Between the root and the tip of a robot finger sits a short link that curls with one tendon. Measure y from the pad surface toward the back and z from the knuckle axle.

Two flexures join it to its neighbours, with their middles at y 10.5, z 43.5 and z 69. Each is 22.8 mm wide and 1.8 mm thick, with a 3.2 mm bulb along each edge, 2.8 mm beyond its 8 mm free length. A small bead near one end of each bulb has to snap in. The flexures come flat and should already push the finger straight when it is straight. Both joints curl by 90°.

The tendon is a 1 mm monofilament that pulls up to 113 N and passes 6 mm in front of the flexures' middles. It must not be cut where it leaves the link. A 1.5 mm TPU skin is moulded over the pad side. Keep the finger under 25 mm wide and 15 mm deep. Quantity: 400 a year.

With 8 mm free at each flexure, the link is 17.5 mm long. Both ends carry a keyhole about 4.5 mm deep, which leaves some 8.5 mm of solid material between them.

I print it solid in PA12 powder. It bears the TPU melt, and the keyholes and the tendon hole's curved lips need no cores. The part lies on its flank, so the keyholes stand upright and come out round.

The bores have 0.2 mm of play, so the flexures slide in from the side, and a wider ring near one end takes the bead. Each keyhole leans 10° toward the pad, so a flat flexure is bent once it is in place and springs the finger open.

The tendon hole is 2 mm wide. At both ends its lip rolls away toward the pad with a 3 mm radius, so that the line bends over a curve when the joints curl. At the root's end the lip starts deep, at z 55.8. From z 53.2 the sloping face would cut it off after 35°, while at full curl the line would leave at about 80° and bend the last 45° over a sharp edge, which can cut it. From z 55.8 the lip reaches 78°. The line then slants 16° toward the pad on its way from the root's own lip, so it turns 90 − 16 = 74° here and stays on the curve. So deep a lip parts from the straight hole before the mouth, and a slot 1.6 mm wide joins the two, so that the line can swing across.

A 4 mm boss keeps nylon round the hole where the skin would otherwise reach it. It follows the lip, so at the pad's edge toward the root the skin falls short of its 1.5 mm: it thins to about 0.3 mm over the boss, and runs out to nothing over the last 0.8 mm before the tendon's mouth, across some 3 mm of the width. I ask the skin's designer to move the opening round the boss with the lip, 2.6 mm deeper.

The part in CadQuery (millimetres):

```python
"""Finger middle bone."""

import cadquery as cq

TENDON_HOLE_D = 2
SKIN = 1.5
DRAFT = 1
BONE_BACK = 13.5
FLEXURE_T, FLEXURE_GAP, BULB_D, BULB_IN, KEYHOLE_PLAY, LAND = 1.8, 8, 3.2, 2.8, 0.2, 0.9  # about a fifth of strain at full curl
PRELOAD = 10  # each keyhole leans so far toward the pad: the flat flexure is bent even in a straight digit, and keeps the tendon taut
BEAD_D, BEAD_W, BEAD_IN = 4.1, 2, 2.5  # a bead near the end of each bulb snaps in as the flexure slides home
PIP, DIP = (10.5, 43.5), (10.5, 69)  # the flexures' middles
FLEXURE_W = 22.8


def land(hinge, way, rise=LAND):
    """Where a notch's slope ends, beside its flexure."""
    return hinge[0] - FLEXURE_T / 2 - rise, hinge[1] + way * FLEXURE_GAP / 2


PROFILE = (land(PIP, 1), (0, 53.5), (1, 59), land(DIP, -1), (BONE_BACK, land(DIP, -1)[1]), (BONE_BACK, land(PIP, 1)[1]))
WIDTH, CAP, RADIUS = 23, 6, 1.8
TENDON, LIPS = ((4.4, 48), (4.6, 64)), (55.8, 58.8)
TENDON_BOSS_D = 4
LIP_R = 3
MOUTH, MOUTH_W = ((4.4, 54), (1.9, 52), (4.4, 48)), 1.6  # joins the tendon's hole to its deep lip at the root's end: the line swings across as the joint curls
Z0, Z1 = PROFILE[0][1], PROFILE[3][1]


def phalanx_body(inset=0):
    """The outside of a phalanx, or with an inset the room inside its skin."""
    side = cq.Workplane("YZ", origin=(-WIDTH, 0, 0)).polyline(PROFILE).close()
    if inset:
        side = side.offset2D(-inset, "intersection")
    body = (
        side.extrude(2 * WIDTH)
        .edges("|X")
        .filter(lambda e: e.Center().y < 4 + inset and Z0 + 3 < e.Center().z < Z1 - 3)
        .fillet(1.6 * RADIUS - inset)
    )
    plan = (
        cq.Workplane("XZ", origin=(0, BONE_BACK, (Z0 + Z1) / 2))
        .rect(WIDTH - 2 * inset, Z1 - Z0 + 4)
        .extrude(BONE_BACK + 1, taper=DRAFT)
    )
    body = body.intersect(plan)
    if RADIUS > inset + 0.5:  # round the pad's edges along both flanks
        body = (
            body.edges()
            .filter(
                lambda e: abs(e.Center().x) > WIDTH / 4
                and e.Center().y < BONE_BACK - 0.1
                and Z0 + 0.1 < e.Center().z < Z1 - 0.1
            )
            .fillet(RADIUS - inset)
        )
    return body


def along_tendon(d):
    """The tendon's hole, or the boss round it. At a notch its lip rolls away toward the pad, where the tendon bends as the digit curls."""
    start, end = (cq.Vector(0, *p) for p in TENDON)
    line = end - start
    tendon = cq.Workplane(cq.Plane(start, (1, 0, 0), line)).circle(d / 2).extrude(line.Length + 0.4)
    for z in LIPS:
        out = 1 if z > (start.z + end.z) / 2 else -1
        spot = start + line * ((z - start.z) / line.z)
        lip = (
            cq.Workplane(cq.Plane(spot, (out, 0, 0), line * out))
            .circle(d / 2 - 0.1)
            .revolve(80, (0, -LIP_R - TENDON_HOLE_D / 2), (1, -LIP_R - TENDON_HOLE_D / 2))
        )
        tendon = tendon.union(lip)
    return tendon


def bone_room():
    """Where a phalanx has no skin: behind the rim, inside, and round the tendon."""
    return (
        cq.Workplane("XY")
        .box(60, 54, 100, centered=(True, False, True))
        .translate((0, CAP, (Z0 + Z1) / 2))
        .union(phalanx_body(SKIN))
        .union(along_tendon(TENDON_BOSS_D))
    )


def keyhole(hinge, way_in, width):
    """The flexure slides in from +x."""
    r = (BULB_D + KEYHOLE_PLAY) / 2
    bead_r, bead_x, bead_half = (BEAD_D + KEYHOLE_PLAY) / 2, width / 2 - BEAD_IN, BEAD_W / 2 - 0.1
    bulb = (
        cq.Workplane("XY")
        .polyline([
            (-width, 0),
            (-width, r),
            (bead_x - bead_half, r),
            (bead_x, bead_r),
            (bead_x + bead_half, r),
            (width / 2 - 0.5, r),
            (width / 2 + 0.5, r + 0.5),
            (width / 2 + 0.5, 0),
        ])
        .close()
        .revolve(360, (0, 0), (1, 0))
        .translate((0, 0, way_in * BULB_IN))
    )
    return (
        cq.Workplane("XY")
        .box(2 * width, FLEXURE_T + KEYHOLE_PLAY, BULB_IN + 1)
        .translate((0, 0, way_in * (BULB_IN - 1) / 2))
        .union(bulb)
        .rotate((0, 0, 0), (1, 0, 0), way_in * PRELOAD)
        .translate((0, hinge[0], hinge[1] + way_in * FLEXURE_GAP / 2))
    )


mouth = cq.Workplane("YZ", origin=(-MOUTH_W / 2, 0, 0)).polyline(MOUTH).close().extrude(MOUTH_W)

bone = phalanx_body().intersect(bone_room()).cut(along_tendon(TENDON_HOLE_D)).cut(mouth)
for hinge, way_in in ((PIP, 1), (DIP, -1)):
    bone = bone.cut(keyhole(hinge, way_in, FLEXURE_W))

result = bone
```
